The foot of a walking robot, 48 kg with 3 kg in each hand, pitches at the ankle but has no joint for sideways tilt. As the body sways from leg to leg, the leg leans some 10° either way, and this part has to allow it.

- It goes under an aluminium foot plate, 48 mm wide at toe and heel and 246 mm long.
- Three pockets in the plate's underside, 8 mm deep, can be used. All are 34 mm wide with corners of 7 mm radius, and 64, 112 and 36 mm long from the toe, with 8 mm between them; the first starts 10 mm from the toe.
- It may raise the plate by 15 to 25 mm.
- The whole weight comes on one foot at each step, about three times over on landing: 1.4 kN.
- Grip on smooth, dry indoor floors, and a quiet step.
- 20 a year.

With no ankle roll, a flat sole would stand on its edge as soon as the leg leans. A half-round one rolls instead: at 24 mm radius, 10° of lean moves the contact only 24 × 0.175 = 4 mm sideways, and the foot stays loaded along its length.

The piece is a rubber bar 246 mm long and 18 mm high, a segment just short of a half circle, which makes it 46 mm wide at the top, inside the plate's 48 mm. Rubber gives the grip and softens the landing. Both ends are rounded by 10 mm, so that toe and heel don't catch.

It is bonded on. Three pads, 2.5 mm high and 0.2 mm smaller all round than the plate's pockets, place it for gluing and help the bond against sideways push.

Everything tapers or stands straight in one direction, so a plain two-part mould presses it, simple enough for 20 a year.

CAD program (CadQuery, mm):

```python
"""Sole. The origin is on the ankle's axis, 82 over the floor and 148 behind the toe, which points to -y; z is up, and the plate's underside is at z = -64."""

import cadquery as cq

ANKLE_HEIGHT = 82

TOE, HEEL, SOLE_R = -148, 98, 24
FOOT_TOP, FOOT_PLATE = -54, 10
SOLE_KEY = 2.5
SOLE_POCKETS = [(-17, -138, 17, -74), (-17, -66, 17, 46), (-17, 54, 17, 90)]  # they key the bonded sole

top = FOOT_TOP - FOOT_PLATE
sole = (
    cq.Workplane("XZ", origin=(0, TOE, SOLE_R - ANKLE_HEIGHT))
    .circle(SOLE_R)
    .extrude(-(HEEL - TOE))
    .edges("%CIRCLE")
    .fillet(10)
)
sole = sole.cut(
    cq.Workplane("XY", origin=(0, (TOE + HEEL) / 2, top))
    .box(4 * SOLE_R, 2 * (HEEL - TOE), 4 * SOLE_R, centered=(True, True, False))
)

for x0, y0, x1, y1 in SOLE_POCKETS:
    key = (
        cq.Workplane("XY", origin=(x0 + 0.2, y0 + 0.2, top))
        .box(x1 - x0 - 0.4, y1 - y0 - 0.4, SOLE_KEY, centered=False)
        .edges("|Z")
        .fillet(6.8)
    )
    sole = sole.union(key)

result = sole
```
